- Recess behind a hinged window in a control door; it holds a touchscreen and two columns of lamps.
- Datum: window's middle, on the door's front face.
- The door is 2 mm sheet with an opening of 621 x 357 mm. The recess joins its back and may reach 60 mm in.
- Touchscreen: cutout 258 x 176 mm, centred 16 mm low.
- Lamp boards behind, centred at x = ±219, y = 31 mm: M3 screws on 85 x 170 mm; 14 lamps of 5 mm at 13 mm pitch, 24.5 mm left of each board's middle.
- Window latch: spindle at x = -287, y = 0. Its tongue is 20 mm wide and 5 mm thick, with its front 28 mm in. It reaches 55 mm, left when shut, down when open, and pulls with about 100 N. Its M6 screw goes in from behind.
- The window has its own seal; 60 a year.

One folded tray in 2 mm DC01 gives bottom and walls together, with only the corners to weld. It is 625 x 361 mm outside, so its inside matches the door's opening and the walls' edges meet the back of the door sheet for welding.

The walls are 45 mm high, which puts the bottom's inner face 45 mm behind the door's front. The latch tongue's back is at 33 mm, so 12 mm is left for its screw head.

The tongue needs something to pull on. I cut a slot of 72 x 11 mm in the left wall with its front edge 28 mm in; the tongue swings up through it and bears on that edge. A 14 mm hole in the bottom lets the screw in from behind. The cutout has 0.2 mm of play on each side, lamps get 5.5 mm holes and screws 3.4 mm. The laser cuts all of them before folding.

The model, in CadQuery:

```python
"""Screen box. Its origin is on the bottom's outer face, 47 mm behind the door's front; z points to the front."""

import cadquery as cq

SKIN = 3
SHEET, BEND_R = 2, 2
FACE_Y = -25
CAM_GRIP = SKIN - FACE_Y
CAM_T = 5
LATCH = (-327, 1548)
WINDOW_AT = (-40, 1548)
WINDOW = (618, 354)
WINDOW_GAP = 1.5
RECESS, RECESS_D = (WINDOW[0] + 2 * WINDOW_GAP, WINDOW[1] + 2 * WINDOW_GAP), 45
SCREEN_DROP = 16
SCREEN_CUT = (258, 176)
LAMP_BOARDS = [(-219, 31), (219, 31)]
LAMP_BOARD_HOLES = (85, 170)
LED_X, LED_PITCH, LED_COUNT, LED_HOLE = -24.5, 13, 14, 5.5


def corners(size, about=(0, 0)):
    return [(about[0] + i * size[0] / 2, about[1] + j * size[1] / 2) for i in (-1, 1) for j in (-1, 1)]


def grown(size, by):
    return (size[0] + 2 * by, size[1] + 2 * by)


def folded(across, along, depth):
    """A sheet channel along y, with its outer face on z = 0 and two flanges to z = depth."""
    up = (True, True, False)
    outer = cq.Workplane("XY").box(across, along, depth, centered=up).edges("|Y and <Z").fillet(SHEET + BEND_R)
    inner = (
        cq.Workplane("XY", origin=(0, 0, SHEET))
        .box(across - 2 * SHEET, along, depth, centered=up)
        .edges("|Y and <Z")
        .fillet(BEND_R)
    )
    return outer.cut(inner)


def pan(size, depth):
    """A tray with its outer face on z = 0 and four flanges to z = depth; the upright flanges lap the level ones."""
    # the corners are welded shut and dressed before coating; they are drawn as folded
    (w, h), bend = size, SHEET + BEND_R
    up = (True, True, False)
    flat = cq.Workplane("XY", origin=(0, 0, bend))
    upright = flat.pushPoints([(i * (w - SHEET) / 2, 0) for i in (-1, 1)]).box(SHEET, h, depth - bend, centered=up)
    level = flat.pushPoints([(0, j * (h - SHEET) / 2) for j in (-1, 1)]).box(
        w - 2 * SHEET - 1, SHEET, depth - bend, centered=up
    )
    return (
        folded(w, h - 2 * bend, depth)
        .union(folded(h, w - 2 * bend, depth).rotate((0, 0, 0), (0, 0, 1), 90))
        .union(upright)
        .union(level)
    )


def cam_slot(body, x, y, z):
    """A slot in the left wall for the cam at x, y, z, and a hole behind it for its screw."""
    slot = (
        cq.Workplane("YZ")
        .center(y - 23, z - CAM_T - 0.5)
        .rect(72, 2 * CAM_T + 1)
        .extrude(-WINDOW[0])
        .edges("|X")
        .fillet(1)
    )
    screw = cq.Workplane("XY").center(x, y).circle(14 / 2).extrude(SHEET)
    return body.cut(slot).cut(screw)


LAMP_SCREWS = [s for at in LAMP_BOARDS for s in corners(LAMP_BOARD_HOLES, at)]
LEDS = [(x + LED_X, y + (k - (LED_COUNT - 1) / 2) * LED_PITCH) for x, y in LAMP_BOARDS for k in range(LED_COUNT)]


def screen_holes(body):
    screen = cq.Workplane("XY").center(0, -SCREEN_DROP).rect(*grown(SCREEN_CUT, 0.2 / 2 * 2)).extrude(SHEET)
    screws = cq.Workplane("XY").pushPoints(LAMP_SCREWS).circle(3.4 / 2).extrude(SHEET)
    leds = cq.Workplane("XY").pushPoints(LEDS).circle(LED_HOLE / 2).extrude(SHEET)
    return body.cut(screen).cut(screws).cut(leds)


piece = pan(grown(RECESS, SHEET), RECESS_D)
piece = cam_slot(piece, LATCH[0] - WINDOW_AT[0], 0, RECESS_D + SHEET - CAM_GRIP)
result = screen_holes(piece)
```
